- Cross member under the deck of a tracked cargo carrier. It supports one end of a lift-out deck cover.
- Spans between two lengthwise 40 mm square frame tubes whose inner faces are 760 mm apart.
- The cover's seat lies 5.5 mm below the deck surface; the frame tubes' tops lie 2 mm below it.
- A 40 mm square post stands under each frame tube here, its inner face flush with the tube's. The lowest 3.5 mm of a 40 mm deep member meets the post.
- One M6 cover screw comes down at mid-span, 11 mm from the member's centre line toward the machine's middle.
- A 3 mm ledge for the next cover is welded along the opposite side, flush with the top.
- Two cable clips hang underneath, their M6 screws 217 mm either side of mid-span.
- Worst load: half of a 500 kg payload, 2,450 N, on a batten at mid-span.
- Outdoors, damp. 120 a year.

The load at mid-span sets the section: 2,450 x 760 / 4 = 466 N m. A 40 x 40 x 2 mm tube in S235 sees about 135 MPa, and about 160 MPa where the cover's screw hole pierces its top wall. That leaves room below 235 MPa, and the width matches the 40 mm tubes it meets.

It is sawn square to 760 mm and welded between them. A 2 mm wall is too thin to tap for M6, so all three screws go into rivet nuts in 9.2 mm holes. The top hole is plain, for a flat-headed nut on which the cover rests. The two underneath are countersunk to 11 mm, so that the clips lie flat against the tube. A drilling jig places all three before welding.

The model, in FreeCAD:

```python
"""Outer bearer. The origin is its centre, 25.5 mm below the deck surface; x runs along it, -y points to the machine's middle, and z is up."""

import FreeCAD as App
import Part
from FreeCAD import Vector

TUBE, TUBE_R = 40, 4
WALL = 2
NUT_HEAD = 11
NUT_HOLE = 9.2  # 9 once it is coated
HALF = TUBE / 2
HULL_X = 400
LOWER_U = 620
INSIDE_W = 2 * (HULL_X - HALF)
COVER_CENTRE_U = 609
CLIP_X = 195
CLIP_SCREW = 22
BOTH = (-1, 1)


def drilled(at, along, d, depth, sink=0):
    """The room that a drilling takes."""
    room = Part.makeCylinder(d / 2, depth, at, along)
    if sink:
        room = room.fuse(Part.makeCone(sink / 2, d / 2, (sink - d) / 2, at, along))
    return room


def nut_hole(at, along, sink=NUT_HEAD):
    return drilled(at, along, NUT_HOLE, 4, sink=sink)


def rounded_bar(length, w, h, r):
    """A bar along x, centred on the origin, with its long edges rounded."""
    bar = Part.makeBox(length, w, h, Vector(-length / 2, -w / 2, -h / 2))
    return bar.makeFillet(r, [e for e in bar.Edges if e.BoundBox.XLength > length / 2])


CLIP_HOLES = [nut_hole(Vector(s * (CLIP_X + CLIP_SCREW), 0, -HALF), Vector(0, 0, 1)) for s in BOTH]
holes = [nut_hole(Vector(0, COVER_CENTRE_U - LOWER_U, HALF), Vector(0, 0, -1), sink=0)] + CLIP_HOLES

tube = rounded_bar(INSIDE_W, TUBE, TUBE, TUBE_R)
tube = tube.cut(rounded_bar(INSIDE_W, TUBE - 2 * WALL, TUBE - 2 * WALL, TUBE_R - WALL))
for hole in holes:
    tube = tube.cut(hole)

result = tube.removeSplitter()
Part.show(result)
```
